Design the link between a welding robot's roll joint and its bending wrist. The origin is the wrist centre, with x forward. At x = −421 it bolts to a Ø96 turning flange with six M6 threads on a 68 mm circle and a Ø6 dowel at y = −10.9, z = 40.6; the fixed housing behind it ends at x = −427. The wrist bends ±130° about y and needs free space within 145 mm of that axis. On the left it hangs on a reducer with a Ø62 body and eight M3 screws on 71, seated at y = 78; on the right, on a 50 × 65 × 7 bearing whose outer face is at y = −78. Two motors, 40 mm square and 120 long, lie along y and drive belts at y = ±100, with centre distances of 316.5 (left) and 241.8 mm (right). A Ø18 cable runs along x. The motors' leads, Ø11 together, come in through a bush in a Ø16 hole in the root at z = 60. A 4 mm key sets the zero of each joint: for the roll in a slot at y = −88, z = −14 beside the root, for the bend through the tip of the right cheek at z = 0. The root sees 300 N m of bending and 98 N m of twist. Spatter falls on it; 300 are needed yearly.

Cable and motors both want the middle, so they are stacked. The cable runs along the axis in a channel open below, and the motors lie across an arch above it, 64 mm over the axis. A 5 mm floor parts the two rooms.

Ahead of the arch, which ends at x = −150, two cheeks form a fork 140 mm wide inside, less at the two joint seats, and the wrist swings between them. Each cheek is hollowed on its outside for the motor plate and the pulley hubs, and has threads for the posts of a cover; the belt runs just outside the casting, under that cover.

Such a shape calls for cores, so it is sand cast in A356-T6; the light alloy also spares the joints behind it. Both cheek seats, the motor faces and the root are milled.

The root has a 4 mm deep pilot and a 50 mm bore for the cable. Bending pulls the worst M6 screw with about 2 × 300 / (6 × 0.034) = 2.9 kN, well below its preload. Slots in the motor plates, not in the casting, take up belt tension.

CAD program (CadQuery, mm):

```python
"""Forearm."""

import math
import cadquery as cq

X, Y, Z = cq.Vector(1, 0, 0), cq.Vector(0, 1, 0), cq.Vector(0, 0, 1)
ORIGIN = (0, 0, 0)


def on(at, axis):
    """The plane at a point, square to an axis."""
    return cq.Plane(cq.Vector(at), Y if abs(axis.x) > 0.9 else X, axis)


def ring(at, axis, count, circle, start=0):
    """The points of a bolt circle."""
    turns = [math.radians(start + 360 * k / count) for k in range(count)]
    return [on(at, axis).toWorldCoords((circle / 2 * math.cos(a), circle / 2 * math.sin(a))) for a in turns]


def round_end(before, radius, after):
    """Two corners that lead an outline from one point round the origin to the next."""
    first = math.atan2(before[1], before[0]) + math.acos(radius / math.hypot(*before[:2])) - 2 * math.pi
    last = math.atan2(after[1], after[0]) - math.acos(radius / math.hypot(*after[:2]))
    quarter = (last - first) / 4
    return [before, *[(radius / math.cos(quarter) * math.cos(a), radius / math.cos(quarter) * math.sin(a), radius) for a in (first + quarter, last - quarter)], after]


def belt_span(teeth, small, large):
    """The distance between the pulleys of an endless toothed belt."""
    free, step = BELT_PITCH * (teeth - (small + large) / 2), BELT_PITCH * (large - small) / math.pi
    return (free + math.sqrt(free**2 - 2 * step**2)) / 4


PITCH = {3: 0.5, 4: 0.7, 5: 0.8, 6: 1, 8: 1.25, 10: 1, 14: 2, 16: 2, 32: 1.5}  # M10 is the fine thread of fittings, M32 a cable gland thread to EN 60423
CLEAR = {3: 3.4, 4: 4.5, 5: 5.5, 6: 6.6, 8: 9, 10: 11, 14: 15.5, 16: 18}
DRAFT = 1.5
STOCK = 3  # machining allowance of the castings
TIGHT = 0.008
FOREARM_L = 640
MARK_W = 4
MARK_DEPTH = 2.5


def zero_slot(axis, start, end, height=MARK_DEPTH + 1):
    return facing(axis, [start, end], MARK_W, height)


BELT_PITCH = 3
J5_BELT = (238, 24, 30)
J6_BELT = (210, 15, 80)
BARREL_FRONT = 213
J4_MARK_Y, J4_MARK_Z, J4_MARK_L = -88, -14, 18
SLEEVE_D = 96
SLEEVE_CIRCLE = 68
ROOT_DOWEL, ROOT_DOWEL_CIRCLE, ROOT_DOWEL_TURN = (6, 16), 84, 105
ROOT_X = BARREL_FRONT + 2 - FOREARM_L
ROOT_R, ROOT_T = 81, 16
FORK_R, FORK_Y, FORK_INNER_Y, FORK_SEAT_Y = 56, 92, 70, 78
FOREARM_SIDE = [(ROOT_X + 3, -2, 5), (-320, 9, 150), *round_end((-232, 9, 120), FORK_R, (-72, 61, 150)), (-245, 101, 80), (-360, 96, 80), (ROOT_X + 3, 73, 6)]
BELLY_ROWS = [(ROOT_X + 8, -79, 79, -79, 60, (2, 2), 0), (-385, -81, 81, -62, 60, (3, 2.3), 5), (-340, -84, 84, -45, 60, (4, 3), 14), (-280, -87, 87, -31, 60, (5, 4.5), 18),
              (-205, -88, 88, -23, 56, (5, 6), 18), (-120, -88, 88, -30, 40, (5, 6), 6), (-50, -88, 88, -40, 30, (5, 6), -6)]
BRIDGE_END, CHANNEL_TOP = -150, 36
CHANNEL = [(ROOT_X + ROOT_T + 2, 46, 4), (ROOT_X + ROOT_T + 2, -46, 4), (-320, -60, 200), (-215, -FORK_INNER_Y, 200), (100, -FORK_INNER_Y, 4),
           (100, FORK_INNER_Y, 4), (-215, FORK_INNER_Y, 200), (-320, 60, 200)]
CHANNEL_RELIEF = [(-404, -24, 8), (-225, -12, 8), (-225, CHANNEL_TOP, 8), (-404, CHANNEL_TOP, 8)]  # cores out the side walls from within
MOTOR_ROOM = [(ROOT_X + ROOT_T, 41, 5), (-160, 41, 5), (-164, 78, 3), (-246, 96, 40), (-358, 91, 40), (ROOT_X + ROOT_T, 73, 5)]
WRIST_MOTOR_Z = 64
J5_MOTOR_X = -math.sqrt(belt_span(*J5_BELT) ** 2 - WRIST_MOTOR_Z**2)
J6_MOTOR_X = -math.sqrt(belt_span(*J6_BELT) ** 2 - WRIST_MOTOR_Z**2)
WRIST_PLATE_SCREWS = [(-13, -32), (13, -32)]
COVER_POSTS = [(-408, 14), (-408, 62), (-271, 83), (-180, 11), (-78, -20)]
MOTOR_WINDOWS = [(J5_MOTOR_X, 24), (J6_MOTOR_X, 24), (-368, 18)]
WAVE_17 = dict(flange=79, thick=7, circle=71, body=62, depth=20, high=21, output=57, screws=50, pilot=20)
SUPPORT = (50, 65, 7)  # thin section bearing of the right cheek; the trunnion floats in it, and the J5 reducer alone locates the wrist
WRIST_LEAD_HOLE = (ROOT_X, 0, 60)
WRIST_RIGHT_Y, WRIST_LEFT_Y = -66, FORK_SEAT_Y - WAVE_17["high"]


def corner_arcs(corners, inset=0):
    """Start, middle and end of each rounded corner (x, y, radius) of a counter-clockwise outline, moved inward by inset."""
    arcs = []
    for before, here, after in zip(corners[-1:] + corners[:-1], corners, corners[1:] + corners[:1]):
        at = cq.Vector(*here[:2])
        into, out = (at - cq.Vector(*before[:2])).normalized(), (cq.Vector(*after[:2]) - at).normalized()
        turn = math.atan2(into.cross(out).z, into.dot(out))
        inward, side = Z.cross(into + out).normalized(), math.copysign(1, turn)
        at = at + inward * (inset / math.cos(turn / 2))
        radius = max(here[2] - side * inset, 1) if len(here) > 2 else 0
        run = radius * math.tan(abs(turn) / 2)
        arcs.append((at - into * run, at + inward * (side * radius * (1 / math.cos(turn / 2) - 1)), at + out * run))
    return arcs


def outline(workplane, corners, inset=0):
    """A closed outline with rounded corners, drawn on a workplane."""
    arcs = corner_arcs(corners, inset)
    here = arcs[0][0]
    drawn = workplane.moveTo(here.x, here.y)
    for start, middle, end in arcs:
        if (start - here).Length > 1e-6:
            drawn = drawn.lineTo(start.x, start.y)
        if (end - start).Length > 1e-6:
            drawn = drawn.threePointArc(middle, end)
        here = end
    return drawn.close()


def prism(corners, plane, start, end, inset=0, draft=DRAFT):
    """An outline raised from start to end along the plane's normal; it narrows toward the end by its draft."""
    if not draft:
        return outline(cq.Workplane(plane).workplane(offset=start), corners, inset).extrude(end - start)
    return stepped(corners, plane, [(start, inset), (end, inset + abs(end - start) * math.tan(math.radians(draft)))])


def stepped(corners, plane, levels):
    """An outline raised through levels (height, inset)."""
    wires = [outline(cq.Workplane(plane).workplane(offset=height), corners, inset).val() for height, inset in levels]
    return cq.Workplane(obj=cq.Solid.makeLoft(wires, True))


def parted(corners, plane, below, above, inset=0):
    """An outline raised to both sides of a parting plane, with draft on each."""
    slope = math.tan(math.radians(DRAFT))
    return stepped(corners, plane, [(-below, inset + below * slope), (0, inset), (above, inset + above * slope)])


def oblong(x0, x1, y0, y1, radius=None):
    return [(x, y, radius) if radius else (x, y) for x, y in ((x0, y0), (x1, y0), (x1, y1), (x0, y1))]


def turned(profile, plane):
    """A half section (radius, height) revolved about the plane's normal."""
    half = cq.Workplane(cq.Plane(plane.origin, plane.xDir, -plane.yDir))
    return outline(half, profile).revolve(360, (0, 0, 0), (0, 1, 0))


def rod(at, axis, d, length):
    return cq.Workplane(on(at, axis)).circle(d / 2).extrude(length)


def drilled_depth(d, depth, kind):
    """How deep the full diameter of the drill goes."""
    return depth + {"tap": 2 * PITCH.get(d, 0), "tap through": 4 * PITCH.get(d, 0), "ream": 1}.get(kind, 0)


def drill_size(d, kind):
    return round(d - (PITCH[d] if "tap" in kind else 0.2 if kind == "ream" else 0) + 1e-6, 1)


def hole_section(d, depth, kind):
    r, core, deep = d / 2, drill_size(d, kind) / 2, drilled_depth(d, depth, kind)
    wide = depth + (2 * PITCH[d] if kind == "tap through" else 0)
    point = core * math.tan(math.radians(20))
    return [(0, 0), (r, 0), *([(r, -wide), (core, -wide)] if deep > wide else []), (core, -deep), (0, -deep - point)]


def flat(axis, at):
    """A face right across the piece."""
    return cq.Workplane(on(at, axis)).rect(2 * FOREARM_L, 2 * FOREARM_L).extrude(FOREARM_L)


def facing(axis, path, d, height):
    """A band d wide along a path on its floor."""
    floor = on(path[0], axis)
    points = [floor.toLocalCoords(cq.Vector(p)) for p in path]
    band = cq.Sketch().circle(d / 2)
    for a, b in zip(points, points[1:]):
        middle, way = (a + b) * 0.5, b - a
        band = band.push([(middle.x, middle.y)]).slot(way.Length, d, math.degrees(math.atan2(way.y, way.x))).reset()
    return cq.Workplane(floor).placeSketch(band.clean()).extrude(height)


def seat(axis, at, d, depth, lead=0):
    """A bore from its mouth."""
    r = d / 2
    mouth = [(r + lead, 0), (r, -lead)] if lead else [(r, 0)]
    return turned([(0, 0), *mouth, (r, -depth), (0, -depth)], on(at, axis))


def holes(axis, points, d, depth, kind="drill"):
    """Holes of one kind: drill, tap, tap through or ream."""
    return [turned(hole_section(d, depth, kind), on(p, axis)) for p in points]


def back_faces(axis, points, d, height):
    """Spot faces behind a wall."""
    return [rod(p, -axis, d, height) for p in points]


def section(x, y0, y1, z0, z1, n, mid, slope):
    """The outline of a sculpted body at x: y0 to y1 wide at the parting mid, z0 to z1 high, n its fullness above and below."""
    y, half, edges = (y0 + y1) / 2, (y1 - y0) / 2, []
    for high, power in zip((z1 - mid, z0 - mid), n):
        lean = min(slope * abs(high), 0.6 * half)
        turns = [k * math.pi / 400 for k in range(401)]
        rise = [abs(math.sin(t)) ** (2 / power) if 0 < k < 400 else 0 for k, t in enumerate(turns)]
        fine = [cq.Vector(x, y + (half - lean * r) * math.copysign(abs(math.cos(t)) ** (2 / power), math.cos(t)), mid + high * r) for t, r in zip(turns, rise)]
        run = [0]
        for a, b in zip(fine, fine[1:]):
            run.append(run[-1] + (b - a).Length)
        points = [fine[0]]
        for k in range(1, 16):
            s = run[-1] * k / 16
            i = sum(r <= s for r in run) - 1
            points.append(fine[i] + (fine[i + 1] - fine[i]) * ((s - run[i]) / (run[i + 1] - run[i])))
        points.append(fine[-1])
        ways = [cq.Vector(0, -lean, way * high).normalized() * (run[-1] / 16) for way in (1, -1)]
        edges.append(cq.Edge.makeSpline(points, tangents=ways, parameters=list(range(17)), scale=False))
    return cq.Wire.assembleEdges(edges)


def even(rows, count=16):
    """Rows at even steps, on curves through the given ones that never overshoot them."""
    flat_rows = [(*r[:5], *r[5], r[6]) for r in rows]
    steps = [b[0] - a[0] for a, b in zip(flat_rows, flat_rows[1:])]
    rates = [[(v - u) / h for u, v in zip(a, b)] for a, b, h in zip(flat_rows, flat_rows[1:], steps)]
    slopes = [rates[0], *([2 * p * q / (p + q) if p * q > 0 else 0 for p, q in zip(a, b)] for a, b in zip(rates, rates[1:])), rates[-1]]
    out = []
    for i in range(count):
        s, k = i * sum(steps) / (count - 1), 0
        while k < len(steps) - 1 and s > steps[k]:
            s, k = s - steps[k], k + 1
        t, h = s / steps[k], steps[k]
        r = [(1 + 2 * t) * (1 - t) ** 2 * a + t * (1 - t) ** 2 * h * p + t * t * (3 - 2 * t) * b + t * t * (t - 1) * h * q
             for a, b, p, q in zip(flat_rows[k], flat_rows[k + 1], slopes[k], slopes[k + 1])]
        out.append((*r[:5], (r[5], r[6]), r[7]))
    return out


def sculpted(rows):
    """A smooth solid along x through rows (x, y0, y1, z0, z1, n, mid)."""
    return cq.Workplane(obj=cq.Solid.makeLoft([section(*row, math.tan(math.radians(DRAFT + 1))) for row in even(rows)]))


def forearm_body():
    root = [(0, ROOT_X - STOCK), (ROOT_R, ROOT_X - STOCK), (ROOT_R, ROOT_X + 12, 3), (0, ROOT_X + 14)]
    return (
        parted(FOREARM_SIDE, "XZ", FORK_Y + STOCK, FORK_Y + STOCK, -2)
        .union(sculpted(BELLY_ROWS))
        .union(turned(root, cq.Plane(cq.Vector(ORIGIN), Z, X)))
        .union(prism(oblong(ROOT_X - STOCK, ROOT_X + J4_MARK_L - STOCK, J4_MARK_Z - 8, J4_MARK_Z + 14, 3), "XZ", 74, -J4_MARK_Y))
    )


def forearm_channel():
    """The way of the torch cable under the arch, and the gap of the fork."""
    side = [(ROOT_X, -130), (120, -130), (120, 130), (BRIDGE_END - 12, 130), (BRIDGE_END, CHANNEL_TOP, 8), (ROOT_X, CHANNEL_TOP)]
    relief = prism(CHANNEL_RELIEF, "XZ", 1 - FORK_INNER_Y, FORK_INNER_Y - 1, draft=0).faces("|Y").edges().fillet(5)
    return (
        prism(CHANNEL, "XY", -120, 120, draft=0)
        .intersect(prism(side, "XZ", -100, 100, draft=0))
        .union(relief)
        .cut(turned([(0, WRIST_LEFT_Y + 4), (42, WRIST_LEFT_Y + 4, 3), (48, FORK_INNER_Y + 1), (0, FORK_INNER_Y + 1)], on(ORIGIN, Y)))
        .cut(turned([(0, 1.5 - WRIST_RIGHT_Y), (42, 1.5 - WRIST_RIGHT_Y), (48, FORK_INNER_Y + 1), (0, FORK_INNER_Y + 1)], on(ORIGIN, -Y)))
        .union(rod((0, -FORK_Y, 0), Y, 54, 2 * FORK_Y))
    )


def forearm_pocket(side):
    """The hollow of one cheek, under its cover."""
    motor = J5_MOTOR_X if side > 0 else J6_MOTOR_X
    level = lambda y: -side * y
    pocket = (
        prism([(x, z, max(r, 18)) for x, z, r in FOREARM_SIDE], "XZ", level(FORK_Y + STOCK + 1), level(FORK_SEAT_Y - 2), 6.5, 3)
        .cut(turned([(0, 60), (41, 60), (40, FORK_SEAT_Y + 2), (0, FORK_SEAT_Y + 2)], on(ORIGIN, Y * side)))
        .cut(prism(oblong(motor - 34, motor + 34, 0, 110), "XZ", level(60), level(FORK_SEAT_Y + 2), 0, 3))
    )
    for x, z in COVER_POSTS:
        pocket = pocket.cut(turned([(0, 60), (14, 60), (12, FORK_Y + 10), (0, FORK_Y + 10)], on((x, 0, z), Y * side)))
    return pocket


def forearm_motor_room():
    room = prism(MOTOR_ROOM, "XZ", 2 - FORK_INNER_Y, FORK_INNER_Y - 2, draft=0)
    for x, half in MOTOR_WINDOWS:
        room = room.union(prism(oblong(x - half, x + half, WRIST_MOTOR_Z - 22, WRIST_MOTOR_Z + half - 2, 4), "XZ", -FORK_SEAT_Y - 3, FORK_SEAT_Y + 3, draft=0))
    return room


FOREARM_CUTS = [
    *[cut for side, x in ((1, J5_MOTOR_X), (-1, J6_MOTOR_X)) for cut in (
        flat(Y * side, (0, side * FORK_Y, 0)),  # cover face
        facing(Y * side, [(0, side * FORK_SEAT_Y, 0)], 84, 6),  # bearing face
        facing(Y * side, [(x + u, side * FORK_SEAT_Y, z) for u, z in ((-22, 42), (22, 42), (22, 29), (-22, 29), (-22, 81), (22, 81), (22, 42))], 16, 15),  # motor plate face
        *holes(Y * side, [(x + u, side * FORK_SEAT_Y, WRIST_MOTOR_Z + v) for u, v in WRIST_PLATE_SCREWS], 4, 11, "tap through"),  # motor plate threads
        *holes(Y * side, [(u, side * FORK_Y, v) for u, v in COVER_POSTS], 4, 10, "tap"))],  # cover post threads
    seat(Y, (0, FORK_SEAT_Y, 0), WAVE_17["body"], 19, 0.5),  # reducer seat
    *holes(Y, ring((0, FORK_SEAT_Y, 0), Y, 8, WAVE_17["circle"], 22.5), 3, 10, "tap"),  # reducer threads
    seat(-Y, (0, -FORK_SEAT_Y, 0), SUPPORT[1] - 4, 12),  # bearing shoulder
    seat(-Y, (0, -FORK_SEAT_Y, 0), SUPPORT[1] - 3 * TIGHT, SUPPORT[2], 0.5),  # bearing seat
    zero_slot(-Y, *[(ROOT_X + x, J4_MARK_Y + MARK_DEPTH, J4_MARK_Z) for x in (-6, J4_MARK_L - 9)]),
    zero_slot(-Y, *[(FORK_R + x, 0.5 - FORK_INNER_Y, 0) for x in (6, 0)], FORK_Y - FORK_INNER_Y + 1),
    flat(-X, (ROOT_X, 0, 0)),  # root face
    seat(-X, (ROOT_X, 0, 0), SLEEVE_D, 4, 0.5),  # root pilot
    seat(-X, (ROOT_X + 4, 0, 0), 50, ROOT_T - 1),  # torch cable bore
    *holes(-X, ring((ROOT_X + 4, 0, 0), -X, 6, SLEEVE_CIRCLE), CLEAR[6], ROOT_T - 3),  # root screw holes
    *back_faces(-X, ring((ROOT_X + ROOT_T, 0, 0), -X, 6, 41), 40, 3),  # root screw seats
    *holes(-X, ring((ROOT_X + 4, 0, 0), X, 1, ROOT_DOWEL_CIRCLE, ROOT_DOWEL_TURN), ROOT_DOWEL[0], 8, "ream"),  # dowel hole
    *holes(-X, [WRIST_LEAD_HOLE], 16, ROOT_T + 2),  # lead hole
]

forearm = forearm_body()
for room in (forearm_channel(), forearm_pocket(1), forearm_pocket(-1), forearm_motor_room()):
    forearm = forearm.cut(room)
for cut in FOREARM_CUTS:
    forearm = forearm.cut(cut)

result = forearm
```
